The sleeve joins an exoskeleton's forearm link to the carriage of its wrist ring, and houses the gear motor that turns the ring. From the carriage's face, which has a 20 mm bore and four 3.4 mm holes on a 28 mm circle, the mouth of the link's 58 mm tube lies 17 to 47 mm away as the forearm is set to length, and a guide screw's 3.5 mm point, 1.5 mm long, lies 31 to 61 mm away and, seen along the axis, midway between two of those holes; the motor is 36 mm across and 102 long, with a 22 x 2.5 mm boss, M3 threads on the same circle and a 20 mm shaft that must reach at least 15 mm past the face. Two nuts, 8.1 mm across corners and with screw ends 3 mm high, stand on the carriage 29.2 mm from the axis; the joint carries 7 N m of twist and 22 N at the palm, 176 mm from the tube's mouth, and 12 sleeves are made a year.

Sliding in a tube calls for a round, true outside, so the sleeve is turned from 7075-T6, to 57.96 mm for the 58 mm bore. At the longest setting 32 mm of it is still inside the tube.

Carried down to the carriage at full width, it would run into the nuts. It therefore narrows to a 44 mm neck over the first 15 mm, which leaves 3 mm to their corners. Bending is small: 22 x 0.176 = 3.9 N m over the neck's 3,700 mm³ is about 1 MPa.

The floor is 4 mm thick, so the shaft reaches 16 mm past the face. One set of four screws passes through carriage and floor into the motor. A short spigot centres the carriage, and a recess centres the motor's boss.

A closed slot, 3.6 mm wide and 33.6 long, goes right through the 2 mm wall. Its ends stop the guide screw, so the sleeve can neither turn nor drop out.

CAD program (CadQuery, mm):

```python
"""Forearm sleeve. Z runs along its axis, away from the carriage, whose face lies at z = 21."""

import math
import cadquery as cq

FOREARM = 245  # elbow to ring
FIT, LEAD_IN = 0.02, 0.4  # play of a pilot, and its chamfer
LUG_R = 52
TUBE_ID = 58
FORE_SLIDE = (-20, 10)  # how much longer the link can be set
GUIDE_Z = -121
GUIDE_DOG = (3.5, 1.5)
KEYWAY = 3.6
CARRIAGE_Z, NECK_D, NECK_TOP, SLEEVE_FLOOR, SLEEVE_TOP, SLEEVE_ID, SLEEVE_PILOT = (15, 21), 44, 38, 4, 100, 54, 20
GEARMOTOR_D = 36
GEARMOTOR_PCD = 28
GEARMOTOR_BOSS = 22
CLEAR = {3: 3.4}


def chamfered(profile):
    """A turned profile of (r, z) points; a third number breaks that corner."""
    out = []
    for before, p, after in zip([profile[-1], *profile], profile, [*profile[1:], profile[0]]):
        steps = [(q, p[2] / math.dist(p[:2], q[:2])) for q in (before, after)] if len(p) > 2 else [(p, 0)]
        out += [(p[0] + (q[0] - p[0]) * t, p[1] + (q[1] - p[1]) * t) for q, t in steps]
    return out


FORE_KEYWAY = [GUIDE_Z - LUG_R + FOREARM + longer for longer in FORE_SLIDE]


def keyway(ends, floor):
    """On the +X side of a unit that slides in a link tube. It ends where the guide screw's point does."""
    return (
        cq.Workplane("YZ", origin=(floor, 0, sum(ends) / 2))
        .slot2D(ends[1] - ends[0] + GUIDE_DOG[0] + 0.1, KEYWAY, 90)
        .extrude(TUBE_ID / 2 - floor)
    )


GEARMOTOR_Z = CARRIAGE_Z[1] + SLEEVE_FLOOR
SLEEVE_PROFILE = [(8.25, CARRIAGE_Z[1] - 1.5), (SLEEVE_PILOT / 2 - FIT, CARRIAGE_Z[1] - 1.5, LEAD_IN), (SLEEVE_PILOT / 2 - FIT, CARRIAGE_Z[1]), (NECK_D / 2, CARRIAGE_Z[1], 0.5), (NECK_D / 2, NECK_TOP - 2),
                  (TUBE_ID / 2 - FIT, NECK_TOP - 2, 2), (TUBE_ID / 2 - FIT, SLEEVE_TOP, 0.6), (SLEEVE_ID / 2, SLEEVE_TOP), (SLEEVE_ID / 2, NECK_TOP + 1), (GEARMOTOR_D / 2 + 1, NECK_TOP + 1),
                  (GEARMOTOR_D / 2 + 1, GEARMOTOR_Z), (GEARMOTOR_BOSS / 2 + FIT, GEARMOTOR_Z, LEAD_IN), (GEARMOTOR_BOSS / 2 + FIT, GEARMOTOR_Z - 2.6), (8.25, GEARMOTOR_Z - 2.6)]


def make_forearm_sleeve():
    sleeve = cq.Workplane("XZ").polyline(chamfered(SLEEVE_PROFILE)).close().revolve(360, (0, 0), (0, 1))
    gearmotor_holes = (
        cq.Workplane("XY", origin=(0, 0, CARRIAGE_Z[1]))
        .polarArray(GEARMOTOR_PCD / 2, 45, 360, 4)
        .circle(CLEAR[3] / 2)
        .extrude(SLEEVE_FLOOR)
    )
    return sleeve.cut(keyway(FORE_KEYWAY, SLEEVE_ID / 2 - 0.5)).cut(gearmotor_holes)


result = make_forearm_sleeve()
```
